A fitter presses this button to free an actuator's gears for hand operation, then swings it aside to keep it down. Datum: the axis of a vertical 4.9 mm steel pin and the housing's top face. Left and right are as seen from the pin, looking to the front. The pin ends 1 mm below that face, carries the button, and is sprung upward with up to 7 N. Around it lies a pocket 9.8 mm deep; it starts 4.9 mm behind the pin, widens from 12.8 mm (7.4 left of the pin, 5.4 right) to 17.8 mm (10.4 left, 7.4 right), and runs out through the housing's side 20 mm in front. The button must stop on the pocket's floor after 4.3 mm. Swung 14° to the left, its left edge then comes under a ledge 1.95 mm below the top face; a groove there, 2.3 mm wide and 0.8 mm deep, lies over the point 7.6 mm left and 19.4 mm in front of the pin on the unswung button. A sensor below needs a magnet, 4 × 3 mm, 1.5 mm left and 11 mm in front. Yearly need: 3,000.

The forces are a finger's, and the shape combines a cap, two bosses and a catch, so I mould it in PC-ABS as an open cup with 1.5 mm sides and a 2 mm roof.

Depth and travel set the height: 9.8 − 4.3 leaves 5.5 mm, and another 1.5 mm lets the top stand proud for the finger, 7 mm in all. The plan follows the pocket with a 0.9 mm gap.

The pin's boss has a 4.86 mm bore, 4.5 mm deep, and presses on with 0.04 mm of interference. It carries both the push and the swing.

For the latch, a pip 0.6 mm high stands on the roof's left edge. With the button fully down it passes about 0.2 mm under the ledge. Released, the spring lifts it into the groove, where it resists swinging back until the button is pressed again.

The magnet is glued into a second boss, open downward and so close to the sensor. A low ridge crosses the top near its front end.

The part in OpenSCAD (millimetres):

```openscad
// Button. Origin: the pin's axis and the button's foot, 5.5 mm below the housing's top face when the button is up.
// x runs to the right, y to the front, z up.

$fn = 96;

PIN_D = 4.9;
PIN_TOP = 72;  // this and BUTTON_TOP are heights on a scale that has the housing's top face at 73
BUTTON = [[-6.5, -4, 4], [4.5, -4, 3], [6.5, 21.5, 2], [-9.5, 21.5, 2]];  // about the release pin
BUTTON_TOP = 74.5;
BUTTON_H = 7;
BUTTON_ROOF = 2;
PIP_AT = [-7.6, 19.4];
PIP_D = 1.6;
PIP_H = 0.6;
MAGNET_AT = [-1.5, 11];  // tells the sensor that the button is down
MAGNET_D = 4;
MAGNET_H = 3;

eps = 0.01;

function unit(v) = v / norm(v);

// The corner discs [x, y, radius] of a convex outline through the corners [x, y, radius],
// made smaller all round by inset; its corners keep a radius.
function outline(points, inset = 0, corner = 0) = [
    for (i = [0 : len(points) - 1])
        let (
            n = len(points),
            p = [points[i][0], points[i][1]],
            next = points[(i + 1) % n],
            last = points[(i + n - 1) % n],
            u = unit([next[0], next[1]] - p),
            v = unit([last[0], last[1]] - p),
            reach = max(points[i][2], inset + corner),
            c = p + (u + v) * reach / abs(cross(u, v))
        )
        [c[0], c[1], reach - inset]
];

function slab(x0, x1, y, radius = 3) =
    outline([[x0, -y, radius], [x1, -y, radius], [x1, y, radius], [x0, y, radius]]);

function button_plan(inset = 0) = outline(BUTTON, inset, 1.6);

// A drafted pin about z, d across at its tip.
module post(d, root, tip, draft = 1) {
    h = abs(tip - root);
    wide = d / 2 + h * tan(draft);
    translate([0, 0, min(root, tip)])
        cylinder(h = h, r1 = tip > root ? wide : d / 2, r2 = tip > root ? d / 2 : wide);
}

// A plan drawn up from height root to height tip, narrowing, with the far edge rounded.
module drafted(plan, root, tip, edge = 0, draft = 1) {
    h = tip - root;
    steps = 12;
    centre = (h - edge) * tan(draft) + edge / cos(draft);  // of the rounding, in from the foot
    side = edge == 0
        ? [[h * tan(draft), h]]
        : [for (i = [0 : steps])
            let (a = draft + (90 - draft) * i / steps)
            [centre - edge * cos(a), h - edge + edge * sin(a)]];

    translate([0, 0, root])
        hull()
            for (c = plan)
                translate([c[0], c[1], 0])
                    rotate_extrude()
                        polygon(concat(
                            [[0, 0], [c[2], 0]],
                            [for (s = side) [c[2] - s[0], s[1]]],
                            [[0, h]]
                        ));
}

module button_room() {
    drafted(button_plan(1.5), -eps, BUTTON_H - BUTTON_ROOF, draft = 1);
}

module button() {
    difference() {
        union() {
            difference() {
                union() {
                    drafted(button_plan(), 0, BUTTON_H, edge = 0.6, draft = 1);
                    translate([0, 18.4, 0])
                        drafted(slab(-4.5, 5.2, 2.3, 1), BUTTON_H - eps, BUTTON_H + 0.8, draft = 10);
                    translate(PIP_AT)
                        post(PIP_D - 0.2, BUTTON_H - 0.2, BUTTON_H + PIP_H, 8);
                }
                button_room();
            }
            post(PIN_D + 2.6, BUTTON_H - 1, 0);
            translate(MAGNET_AT)
                post(MAGNET_D + 2.6, BUTTON_H - 1, 0);
        }
        translate(MAGNET_AT) {
            translate([0, 0, -eps])
                cylinder(r = MAGNET_D / 2 + 0.05, h = MAGNET_H + eps);
            post(MAGNET_D - 1.5, 0, BUTTON_H - BUTTON_ROOF);
        }
        translate([0, 0, -eps])
            cylinder(r = (PIN_D - 0.04) / 2, h = PIN_TOP - BUTTON_TOP + BUTTON_H + eps);
    }
}

button();
```
